This part tops the lower column tube of a hi-hat stand and holds the clamp for the sliding upper tube. Datum: the lower tube's top end, on its axis; the player sits in front.

- Lower tube: 25.3 mm outside over the top 21.5 mm, 23 mm bore. The part stays on it for good. A 3.5 mm hole in the tube's back, 12 mm below its top end, is there for a grooved pin, 3 mm across and 5 mm long.
- Upper tube: 22.2 mm, sliding through.
- Split nylon liner round it: 24.6 mm outside, from 2 to 22.5 mm up, with a nib at the back, 4 mm across and 0.7 mm high, at mid-height.
- Clamp jaw, 17.5 mm wide and 16.5 mm high, pushed in from the right against the liner. It lies 7.5 to 25 mm in front of the axis, centred 11.5 mm up, and needs 1.2 mm of travel.
- M8 bolt through the jaw, crosswise, 18 mm in front. It has an 8 mm square neck, 3 mm long, on the left.
- Memory lock, standing on your top face. Its tab, 20 mm wide, 3 mm thick and 5 mm deep, hangs 26.7 to 29.7 mm in front.

Loads: 330 N down, and 1,900 N in the bolt. 20,000 a year, chromed look.

So many seats in one visible block call for a zinc die casting, with slides for the jaw's window and the bolt's square. Only the round seats and small holes are machined. It is chromed.

A sleeve of 34 mm outside goes over the tube, bored 25.27 mm for a light press, with a 3 mm hole for a locking pin. Above it, a 2 mm ledge with a 23 mm bore stops the tube's end, carries the liner and lets the upper tube pass.

The liner's seat is 24.9 mm, so there is 0.15 mm of play a side. I set this bore 0.15 mm off the axis toward the jaw. The clamp then pushes the tube onto the axis, not off it. A 4.3 mm hole catches the nib.

The window is 18 × 17 mm, 0.5 mm more than the jaw. An 8.7 mm square recess keeps the bolt from turning. The notch in the top face is 20.8 mm wide and 5.3 mm deep for the lock's tab.

CAD program (CadQuery, mm):

```python
"""Receiver."""

import cadquery as cq

DRAFT = 1.5
SIZED_D = 25.3
PRESS_GRIP = 0.03
LEAD_IN = 0.8
TIGHT_BORE = SIZED_D - PRESS_GRIP
BLOCK_W, BLOCK_H, BLOCK_FRONT, SLEEVE_D, SLEEVE_L, BOLT_Y = 39, 23, 30, 34, 21.5, -18
LEDGE_H = 2
LEDGE_BORE = 23
RECEIVER_PIN_Z = -12
LINER_H = 20.5
NIB_D = 4
LINER_Z = LEDGE_H + LINER_H / 2
LINER_SEAT_D, LINER_SEAT_AT = 24.9, (0.09, -0.12)  # its play lies on the jaw's side, so that the clamped tube is on the axis
WINDOW_Y = -16
WINDOW_W = 18
WINDOW_H = 17
WINDOW_END = 1.5
BOLT_D = 8
BOLT_NECK = 3
TAB_W, TAB_H, TAB_T = 20, 5, 3


def outline(corners):
    """A sketch through counterclockwise (x, y, radius) corners, each rounded to its radius."""
    points = [(x, y) for x, y, _ in corners]
    sketch = cq.Sketch().polygon([*points, points[0]])
    for x, y, radius in corners:
        sketch = sketch.reset().vertices(cq.selectors.NearestToPointSelector((x, y, 0))).fillet(radius)
    return sketch.reset()


def cored_mouth(bore, face, inward):
    """The end of a core's profile: stock in the bore, and a lead-in that stays as cast."""
    return [(bore / 2 - 0.3, face + inward * 2), (bore / 2 + LEAD_IN, face), (0, face)]


def neck_core():
    """The square seat of the bolt's neck."""
    return (
        cq.Workplane("YZ", origin=(-BLOCK_W / 2, BOLT_Y, BLOCK_H / 2))
        .rect(BOLT_D + 0.7, BOLT_D + 0.7)
        .extrude(BOLT_NECK + 0.3, taper=2)
    )


def receiver_core():
    """The bores as cast: the tube's socket below the ledge, the liner's seat above it."""
    socket = [*reversed(cored_mouth(TIGHT_BORE, -SLEEVE_L, 1)), (TIGHT_BORE / 2 - 0.7, 0)]
    seat = [(LINER_SEAT_D / 2 - 0.7, LEDGE_H), *cored_mouth(LINER_SEAT_D, BLOCK_H, -1)]
    return (
        cq.Workplane("XZ")
        .polyline([*socket, (LEDGE_BORE / 2, 0), (LEDGE_BORE / 2 + 0.05, LEDGE_H), *seat])
        .close()
        .revolve(360, (0, 0, 0), (0, 1, 0))
    )


def window_core():
    """The jaw's window in the side of the block."""
    return (
        cq.Workplane("ZY", origin=(BLOCK_W / 2, WINDOW_Y, BLOCK_H / 2))
        .placeSketch(cq.Sketch().rect(WINDOW_H, WINDOW_W).vertices().fillet(1.5).reset())
        .extrude(BLOCK_W / 2 - WINDOW_END, taper=DRAFT)
    )


def receiver_casting():
    half = BLOCK_W / 2
    block = (
        cq.Workplane("XY")
        .placeSketch(outline([(half, -BLOCK_FRONT, 2), (half, half, half - 0.5),
                              (-half, half, half - 0.5), (-half, -BLOCK_FRONT, 2)]))
        .extrude(BLOCK_H, taper=0.6)
    )
    sleeve = cq.Workplane("YX").circle(SLEEVE_D / 2).extrude(SLEEVE_L, taper=1)
    # notch for the memory lock's tab
    notch = (
        cq.Workplane("YX", origin=(0, -BLOCK_FRONT, BLOCK_H))
        .rect(2 * (TAB_T + 0.8), TAB_W + 0.8)
        .extrude(TAB_H + 0.3, taper=2)
    )
    # cored from below
    pocket = (
        cq.Workplane("XY")
        .placeSketch(outline([(-2.5, -17.5, 1), (-10.5, -14.5, 8), (2.5 - half, -6, 0.8),
                              (5.5 - half, -23, 1), (-2.5, -23, 1)]))
        .extrude(BLOCK_H - 3, taper=DRAFT)
    )
    return (
        block.union(sleeve)
        .cut(notch)
        .cut(pocket)
        .cut(receiver_core())
        .cut(neck_core())
        .cut(window_core())
    )


tube_bore = cq.Workplane("XY", origin=(0, 0, -SLEEVE_L)).circle(TIGHT_BORE / 2).extrude(SLEEVE_L)
liner_seat = cq.Workplane("XY", origin=(*LINER_SEAT_AT, LEDGE_H)).circle(LINER_SEAT_D / 2).extrude(BLOCK_H)

bolt_hole = (
    cq.Workplane("YZ", origin=(-BLOCK_W / 2, BOLT_Y, BLOCK_H / 2))
    .circle((BOLT_D + 0.4) / 2)
    .extrude(BLOCK_W / 2 + 3)
)
pin_hole = cq.Workplane("XZ", origin=(0, SLEEVE_D / 2, RECEIVER_PIN_Z)).circle(3 / 2).extrude(6)
nib_hole = cq.Workplane("XZ", origin=(0, BLOCK_W / 2, LINER_Z)).circle((NIB_D + 0.3) / 2).extrude(9)

result = (
    receiver_casting()
    .cut(tube_bore)
    .cut(liner_seat)
    .cut(bolt_hole)
    .cut(pin_hole)
    .cut(nib_hole)
)
```
